- Holds the round cloth neck of a leaf bag inside the rigid connector of a pool cleaner.
- Datum: a ledge inside the connector, which reaches in to 54.8 mm diameter.
- Above the ledge the connector's bore is 59.8 mm across, widening evenly to 60.3 mm at its mouth, 23 mm up. The connector is ASA.
- The cloth is an open mesh, 0.7 mm thick, and lines that bore.
- Leaves pass through at speed: the way must not get narrower than the ledge, and nothing may catch them.
- The bag stays in its connector for life. Pull on the neck: 5 N from half a kilo of wet leaves.
- 60,000 a year, in chlorinated water and sun.

The mesh is open, so plastic can melt through it. I mould the ring in the connector's own ASA and weld the two together with the cloth between them, which spreads the 5 N round the whole neck.

The outside follows the connector's taper, from 58.4 mm near the foot to 58.8 mm at the top, and leaves 0.7 mm all round for the cloth. The foot is drawn in to 57.8 mm, so the ring enters the neck without rucking it.

The gap is no tighter than the cloth and the ledge stops the ring, so pushing the ring down can't press the weld together. It must be welded from the side: eight ultrasonic spots round the neck, near the ring's top where its wall is thickest. An anvil backs the ring from inside, and the horn's tip goes through the connector's 2 mm wall and the mesh, about halfway into the ring. Each spot then carries about 0.6 N. Weld and pull some samples before the mould is cut.

It stands on the ledge and is 20 mm high, which ends it 3 mm below the connector's mouth. Inside it measures 55.6 mm at the foot and 55.1 mm at the top, always wider than the ledge, so it doesn't narrow the way. The wall grows from 1.1 mm at the foot to about 1.8 mm. A plain ring like this needs only a two-part mould.

The model, in CadQuery:

```python
"""Bag ring. The connector's ledge lies at z = 288, and z points up toward its mouth."""

import cadquery as cq

CONNECTOR_TOP = 311
NECK_R = 30
NECK_Z = 290
CLOTH = 0.7

r = NECK_R - CLOTH
ring = (
    cq.Workplane("XZ")
    .polyline([
        (r - 1.5, NECK_Z - 2),
        (r - 0.4, NECK_Z - 2),
        (r - 0.08, NECK_Z),
        (r + 0.1, CONNECTOR_TOP - 3),
        (r - 1.75, CONNECTOR_TOP - 3),
    ])
    .close()
    .revolve(360, (0, 0, 0), (0, 1, 0))
)

result = ring
```
